Please design the housing for a delivery robot's wheel gearbox; we need 80 a year. Datum: the wheel axle, at the inner face of the 4 mm chassis plate, with z outward and x toward the motor, rising 30° from level. The layshaft is at x = 63.75 and the motor shaft at x = 114.75. The gears are 108.8 mm across (z = -29 to -12, on the axle) and 87 mm across (z = -41 to -31, on the layshaft). A separate lid closes the inboard side at z = -44 and carries the motor. You hold a 62 × 17 bearing at z = -10 to 7, a 26 × 8 bearing at z = -10 to -2 and a 22 × 35 × 7 shaft seal outside the large bearing. The plate has a slot 74.4 mm wide, open below, and M6 clearance holes at (-63, 0), (35, ±58) and (158.75, 0). The wheel hub starts at z = 17. Stay within 80 mm below the axle. A kerb puts 5.7 kN on the large bearing. Expect road spray.

The shaft centres decide how the gears mesh, so the pocket and every bearing seat are milled in one set-up, from 6061-T6 plate. At 80 a year a casting die wouldn't pay.

The outline is two arcs, 69 mm round the axle and 50 mm round the motor shaft, joined by tangents. Its 12 mm rim leaves 2.6 mm round the large gear and has room for eight M5 lid screws, two 4 mm dowels and the four M6 mounting threads.

A 74 mm boss, 15 mm high, fits the plate's slot and stops 2 mm short of the hub. It lets the large bearing sit partly outside the plate, nearer the wheel. The seat is 0.02 mm under 62 for a press fit, and 5.7 kN over 62 × 17 mm is only 5.4 MPa. The seal goes into a 35 mm bore outside it. The layshaft's seat is blind, so it needs no seal. Chamfers lead the bearings and the seal in.

The model, in FreeCAD:

```python
"""Gear case."""

import math
import FreeCAD as App
import Part
from FreeCAD import Vector

PINION_TEETH = 17
GEAR_TEETH = 85
FIRST_MODULE = 1
FINAL_MODULE = 1.25
LAY_X = FINAL_MODULE * (PINION_TEETH + GEAR_TEETH) / 2
MOTOR_X = LAY_X + FIRST_MODULE * (PINION_TEETH + GEAR_TEETH) / 2
CASE_R, CASE_TAIL_R, CASE_RIM, CASE_FLOOR, CASE_DEPTH, CASE_BOSS = 69, 50, 12, 10, 44, (74, 15)
B6000 = (10, 15.1, 26, 8)
B6403 = (17, 32.4, 62, 17)  # next to the wheel: a 20 mm kerb puts 5.7 kN on it, against a static rating of 10.8
N7 = 0.02
PIN_PRESS = 0.02
OUTER_BEARING_Z = -CASE_FLOOR
LEAD_IN = 0.5


def polar(r, angle, x=0):
    return (x + r * math.cos(math.radians(angle)), r * math.sin(math.radians(angle)))


def drill(piece, spots, d, z=-500, depth=2000):
    """Holes along z in the piece."""
    return piece.cut([Part.makeCylinder(d / 2, depth, Vector(x, y, z)) for x, y in spots])


def lead_in(piece, spots, d, z, way):
    """A chamfer at the mouth of bores that open at z, up (1) or down (-1)."""
    return piece.cut([Part.makeCone(d / 2 + LEAD_IN, d / 2 - LEAD_IN, 2 * LEAD_IN, Vector(x, y, z), Vector(0, 0, -way)) for x, y in spots])


CASE_MID, CASE_TAIL_MID = CASE_R - CASE_RIM / 2, CASE_TAIL_R - CASE_RIM / 2


def on_flank(share, side):
    """A place on the middle of the gear case's straight rim."""
    angle = side * math.degrees(math.acos((CASE_R - CASE_TAIL_R) / MOTOR_X))
    a, b = polar(CASE_MID, angle), polar(CASE_TAIL_MID, angle, MOTOR_X)
    return (round(a[0] + (b[0] - a[0]) * share, 1), round(a[1] + (b[1] - a[1]) * share, 1))


def rim_pair(r, angle, x=0):
    return [tuple(round(v, 1) for v in polar(r, s * angle, x)) for s in (1, -1)]


CASE_SCREWS = rim_pair(CASE_MID, 155) + rim_pair(CASE_MID, 100) + [on_flank(0.5, s) for s in (1, -1)] + rim_pair(CASE_TAIL_MID + 0.5, 48, MOTOR_X)
CASE_DOWELS = [rim_pair(CASE_MID, 128)[1], on_flank(0.75, 1)]
MOUNT_SCREWS = [(-CASE_MID, 0), on_flank(0.22, 1), on_flank(0.22, -1), (MOTOR_X + CASE_TAIL_MID, 0)]


def case_outline(inset=0):
    a, b = CASE_R - inset, CASE_TAIL_R - inset
    angle = math.degrees(math.acos((a - b) / MOTOR_X))
    ends = [(Vector(*polar(a, s * angle), 0), Vector(*polar(b, s * angle, MOTOR_X), 0)) for s in (1, -1)]
    edges = [
        Part.Arc(ends[0][0], Vector(-a, 0, 0), ends[1][0]).toShape(),
        Part.LineSegment(ends[1][0], ends[1][1]).toShape(),
        Part.Arc(ends[1][1], Vector(MOTOR_X + b, 0, 0), ends[0][1]).toShape(),
        Part.LineSegment(ends[0][1], ends[0][0]).toShape(),
    ]
    return Part.Face(Part.Wire(edges))


SEAL = (22, 35, 7)  # DIN 3760
TAP_DEPTH = 14
DOWEL = (4, 16)
LAY_RELIEF = 20

case = case_outline().extrude(Vector(0, 0, -CASE_DEPTH))
case = case.fuse(Part.makeCylinder(CASE_BOSS[0] / 2, CASE_BOSS[1])).removeSplitter()
case = case.cut(case_outline(CASE_RIM).translated(Vector(0, 0, -CASE_FLOOR)).extrude(Vector(0, 0, -CASE_DEPTH)))
case = drill(case, [(0, 0)], B6403[2] - N7, OUTER_BEARING_Z, B6403[3])
case = drill(case, [(0, 0)], SEAL[1])
case = drill(case, [(LAY_X, 0)], B6000[2], -CASE_FLOOR, B6000[3])
case = drill(case, [(LAY_X, 0)], LAY_RELIEF, -CASE_FLOOR, B6000[3] + 0.5)
case = drill(case, CASE_SCREWS, 5, -CASE_DEPTH, TAP_DEPTH)
case = drill(case, CASE_DOWELS, DOWEL[0] - PIN_PRESS, -CASE_DEPTH, DOWEL[1] / 2 + 1)
case = drill(case, MOUNT_SCREWS, 6, -TAP_DEPTH - 2, TAP_DEPTH + 2)
case = lead_in(case, [(0, 0)], B6403[2], -CASE_FLOOR, -1)
case = lead_in(case, [(LAY_X, 0)], B6000[2], -CASE_FLOOR, -1)
case = lead_in(case, [(0, 0)], SEAL[1], CASE_BOSS[1], 1)

result = case.removeSplitter()
Part.show(result)
```
